Design the body that hangs a delta robot from its deck and carries three shoulder drives, 200 a year. Sizes in mm, from deck face and centre axis; 0° lies along an arm, and angles run counter-clockwise seen from below, or on Ø64 from the drive.

- Deck: three M8 bolts at radius 60, from 67.5°; three Ø6 dowels at radius 50, from 30°; Ø80 opening.
- Shoulder axes: 120° apart, 130 down, 51 out, square to the arm's plane, 18 N m each.
- Reducer: 70 h7, from 6 to 22.5 beside that plane, on its clockwise side, under a Ø73 disc. On Ø64: M3 screws every 45° and at 157.5° and 337.5°, Ø3 dowel at 202.5°.
- Arm: root radius 28, on the plane's other side. Its Ø54 ring turns between 0 and 4.
- Sensor beside the arm: two M3, 19 apart, 57 deckward of the axis.
- Connector plate: Ø79.5, plugs 13 long, three M3 at radius 36, from −20°.
- Cables: six Ø6 and three leads enter sideways; a Ø8 bundle leaves the far end, where one M3 at radius 43.4 and 98° holds its clip.

The three shoulder axes must hold their places to each other, so I make the hub in one piece of 6061. Foot, neck and bores are turned from bar, then the part is indexed on the mill for its three walls.

Each wall is 24 mm thick and stands from 1 to 25 mm beside its arm's plane. It has a 70 mm seat for the reducer and a 55 mm opening that clears the arm's ring by 0.5 mm. Between them stays a 5 mm land with the M3 threads. The seat ends 0.5 mm short of the reducer's rear face, in a 75 mm recess, so the screws clamp the reducer and not the wall.

The foot is 140 mm across and 20 mm thick, with the M8 heads sunk 9 mm. An 80 mm recess, 14 mm deep, keeps the plugs inside the deck face. Beyond it a 66 mm cavity breaks through the core's flats, which makes three windows for the cables. A 25 mm bore with a rounded mouth takes the bundle out.

CAD program (CadQuery, mm):

```python
"""Hub, drawn standing on its foot: z = 0 is the deck face, and +z points down once it hangs."""

import math
import cadquery as cq

LEG_ANGLES = (0, 120, 240)
SHOULDER_R, SHOULDER_Z = 51, 130
LEAD_IN = 0.3
PITCH = {2: 0.4, 2.5: 0.45, 3: 0.5, 4: 0.7, 5: 0.8}
CLEARANCE = {2: 2.4, 2.5: 2.9, 3: 3.4, 4: 4.5, 8: 9}
HUB_HEIGHT, HEAD_R, NECK_Z, NECK_FILLET = 180, 94, 60, 5
WALL_NEAR, WALL_FAR = 1, 25  # depths of a wall's arm face and servo face
HEAD_BEVEL, HEAD_FILLET = 34, 15
CHIN_X, CHIN_Z, CHIN_FILLET = 9, 11, 3
CORE_FLAT, ROOT_RELIEF_R = 24, 35
FOOT_D, FOOT_T, FOOT_FLAT, FOOT_FLAT_ANGLE, FOOT_FILLET = 140, 20, 61, 30, 8
LEG_STEP, LEG_STEP_Z = 0.5, 38
CABLE_BORE, BELL_R = 25, 7
CAVITY_D, CAVITY_Z = 66, 70  # room for the cables
BOLT_R, BOLT_ANGLE, BOLT_SINK_D, BOLT_SINK = 60, -52.5, 15, 9  # M8 socket screws into the cell's deck
FOOT_DOWEL_R, FOOT_DOWEL_D = 50, 6
RECESS_D, RECESS_Z = 80, 14  # takes the connector plate
PLATE_SCREW_R, PLATE_SCREW_ANGLE, PLATE_TAP = 36, -20, 6
SEAT_D, SEAT_DEPTH, OUTPUT_BORE = 70, 6, 55  # size 14 reducer: 70 H7 seat
RIM_RECESS_D, RIM_GAP = 75, 0.5  # the Ø73 disc clears the wall, so that its screws clamp the reducer
LOOM_SCREW_AT, LOOM_TAP = (-6, 43), 7.5  # on the far end's face, for the cable bundle's clip
CASE_T = 14
BRIM_T = 2.5
CASE_PCD, CASE_HOLES = 64, 8
FIXING_ANGLES = (157.5, 337.5)
CASE_DOWEL_ANGLE, CASE_DOWEL_HOLE = 202.5, 2.98  # clocks the case; the dowel is pressed into the wall
BRIM_DEPTH = SEAT_DEPTH + CASE_T + BRIM_T
RIM_DEPTH = BRIM_DEPTH - RIM_GAP
SENSOR_EAR_Z = 73
SENSOR_HOLES = 19
SENSOR_TAP = 6.5


def polar(radius, angle):
    return radius * math.cos(math.radians(angle)), radius * math.sin(math.radians(angle))


def turned(*outline):
    """A round piece about the z axis, from the (radius, z) corners of its half section."""
    return cq.Workplane("XZ").polyline(outline).close().revolve(360, (0, 0, 0), (0, 1, 0))


def rounded(corners, radii):
    """A flat outline with a radius (or 0) at each corner."""
    outline = cq.Sketch().polygon([*corners, corners[0]])
    for corner, radius in zip(corners, radii):
        if radius:
            outline = outline.vertices(cq.selectors.NearestToPointSelector((*corner, 0))).fillet(radius).reset()
    return outline


def bore(diameter, depth):
    """A blind hole down from z = 0, with a drill's point."""
    radius, point = diameter / 2, diameter / 2 * math.tan(math.radians(20))
    return turned((0, 0), (radius, 0), (radius, -depth), (0, -depth - point))


def tapped(size, depth):
    """A blind thread down from z = 0, over a tap drill that goes two pitches further."""
    thread = cq.Workplane("XY").circle(size / 2).extrude(-depth)
    return bore(size - PITCH[size], depth + 2 * PITCH[size]).union(thread)


def flipped(tool):
    return tool.rotate((0, 0, 0), (1, 0, 0), 180)


def at_leg(piece, leg):
    return piece.rotate((0, 0, 0), (0, 0, 1), leg)


CASE_SPOTS = [polar(CASE_PCD / 2, 360 / CASE_HOLES * k) for k in range(CASE_HOLES)]
FIXING_SPOTS = [polar(CASE_PCD / 2, angle) for angle in FIXING_ANGLES]
CASE_DOWEL = polar(CASE_PCD / 2, CASE_DOWEL_ANGLE)
SENSOR_SPOTS = [(side * SENSOR_HOLES / 2, SENSOR_EAR_Z - SHOULDER_Z) for side in (-1, 1)]
BOLT_SPOTS = [polar(BOLT_R, leg + BOLT_ANGLE) for leg in LEG_ANGLES]
FOOT_DOWEL_SPOTS = [polar(FOOT_DOWEL_R, leg + FOOT_FLAT_ANGLE) for leg in LEG_ANGLES]
PLATE_SPOTS = [polar(PLATE_SCREW_R, leg + PLATE_SCREW_ANGLE) for leg in LEG_ANGLES]


def wall_outline():
    """A wall seen along its shoulder's axis: x from the hub's axis, y from the deck face."""
    corners = [(0, 0), (FOOT_D / 2 + NECK_FILLET, 0), (FOOT_D / 2 + NECK_FILLET, NECK_Z), (HEAD_R - CHIN_X, NECK_Z), (HEAD_R, NECK_Z + CHIN_Z),
               (HEAD_R, HUB_HEIGHT - HEAD_BEVEL), (HEAD_R - HEAD_BEVEL, HUB_HEIGHT), (0, HUB_HEIGHT)]
    return rounded(corners, [0, 0, 0, CHIN_FILLET, CHIN_FILLET, HEAD_FILLET, HEAD_FILLET, 0])


wall = cq.Workplane("XZ", origin=(0, -WALL_NEAR, 0)).placeSketch(wall_outline()).extrude(WALL_FAR - WALL_NEAR)

# the core between this wall and the next
sin60, cos60 = math.sin(math.radians(60)), math.cos(math.radians(60))
flat_end = (WALL_FAR - CORE_FLAT * sin60) / cos60  # where the flat meets the next wall's servo face
core = (
    cq.Workplane("XY")
    .polyline([(0, -WALL_NEAR - 1), (CORE_FLAT, -WALL_NEAR - 1), (CORE_FLAT, flat_end), (WALL_FAR * sin60, WALL_FAR * cos60), (0, WALL_FAR)])
    .close()
    .extrude(HUB_HEIGHT)
)

# step and fillet at the foot of the arm face
face = LEG_STEP - WALL_NEAR
bend = FOOT_FILLET * math.sqrt(0.5)
step = (
    cq.Workplane("YZ")
    .moveTo(-WALL_NEAR, FOOT_T)
    .lineTo(face + FOOT_FILLET, FOOT_T)
    .threePointArc((face + FOOT_FILLET - bend, FOOT_T + FOOT_FILLET - bend), (face, FOOT_T + FOOT_FILLET))
    .lineTo(face, LEG_STEP_Z)
    .lineTo(-WALL_NEAR, LEG_STEP_Z)
    .close()
    .extrude(FOOT_D / 2)
)

hub = cq.Workplane("XY").circle(FOOT_D / 2).extrude(FOOT_T)
for leg in LEG_ANGLES:
    for piece in (wall, core, step):
        hub = hub.union(at_leg(piece, leg))

neck = rounded([(FOOT_D / 2, 0), (HEAD_R + 10, 0), (HEAD_R + 10, NECK_Z), (FOOT_D / 2, NECK_Z)], [0, 0, 0, NECK_FILLET])
hollow = rounded([(0, 0), (RECESS_D / 2, 0), (RECESS_D / 2, RECESS_Z), (CAVITY_D / 2, RECESS_Z), (CAVITY_D / 2, CAVITY_Z), (CABLE_BORE / 2, CAVITY_Z),
                  (CABLE_BORE / 2, HUB_HEIGHT), (CABLE_BORE, HUB_HEIGHT), (CABLE_BORE, HUB_HEIGHT + 1), (0, HUB_HEIGHT + 1)], [0, 0, 0, 0, 0, 0, BELL_R, 0, 0, 0])
for section in (neck, hollow):
    hub = hub.cut(cq.Workplane("XZ").placeSketch(section).revolve(360, (0, 0, 0), (0, 1, 0)))

hub = hub.cut(
    cq.Workplane("XY")
    .polarArray(FOOT_FLAT, FOOT_FLAT_ANGLE, 360, len(LEG_ANGLES))
    .rect(FOOT_D / 4, FOOT_D, centered=(False, True))
    .extrude(FOOT_T + FOOT_FILLET + 1)
)

# all that is cut at a shoulder: x outward, y up, z the depth
arm_face = cq.Workplane("XY", origin=(0, 0, WALL_NEAR))
relief = arm_face.circle(ROOT_RELIEF_R).extrude(-2 * ROOT_RELIEF_R)
seat = turned((0, 0), (OUTPUT_BORE / 2, 0), (OUTPUT_BORE / 2, SEAT_DEPTH), (SEAT_D / 2, SEAT_DEPTH), (SEAT_D / 2, RIM_DEPTH - LEAD_IN),
              (SEAT_D / 2 + LEAD_IN, RIM_DEPTH), (RIM_RECESS_D / 2, RIM_DEPTH), (RIM_RECESS_D / 2, WALL_FAR), (0, WALL_FAR))
case_holes = (
    cq.Workplane("XY", origin=(0, 0, WALL_NEAR))
    .pushPoints(CASE_SPOTS + FIXING_SPOTS)
    .circle(3 / 2)
    .extrude(SEAT_DEPTH - WALL_NEAR)
)
case_dowel = (
    cq.Workplane("XY", origin=(*CASE_DOWEL, WALL_NEAR))
    .circle(CASE_DOWEL_HOLE / 2)
    .extrude(SEAT_DEPTH - WALL_NEAR)
)
sensor_taps = [flipped(tapped(3, SENSOR_TAP)).translate((x, y, WALL_NEAR)) for x, y in SENSOR_SPOTS]
for tool in (relief, seat, case_holes, case_dowel, *sensor_taps):
    tool = tool.rotate((0, 0, 0), (1, 0, 0), 90).translate((SHOULDER_R, 0, SHOULDER_Z))
    for leg in LEG_ANGLES:
        hub = hub.cut(at_leg(tool, leg))

hub = (
    hub.copyWorkplane(cq.Workplane("XY", origin=(0, 0, FOOT_T)))
    .pushPoints(BOLT_SPOTS)
    .cboreHole(CLEARANCE[8], BOLT_SINK_D, BOLT_SINK, FOOT_T)
    .pushPoints(FOOT_DOWEL_SPOTS)
    .hole(FOOT_DOWEL_D, FOOT_T)
)
for x, y in PLATE_SPOTS:
    hub = hub.cut(flipped(tapped(3, PLATE_TAP)).translate((x, y, RECESS_Z)))
hub = hub.cut(tapped(3, LOOM_TAP).translate((*LOOM_SCREW_AT, HUB_HEIGHT)))

result = hub
```
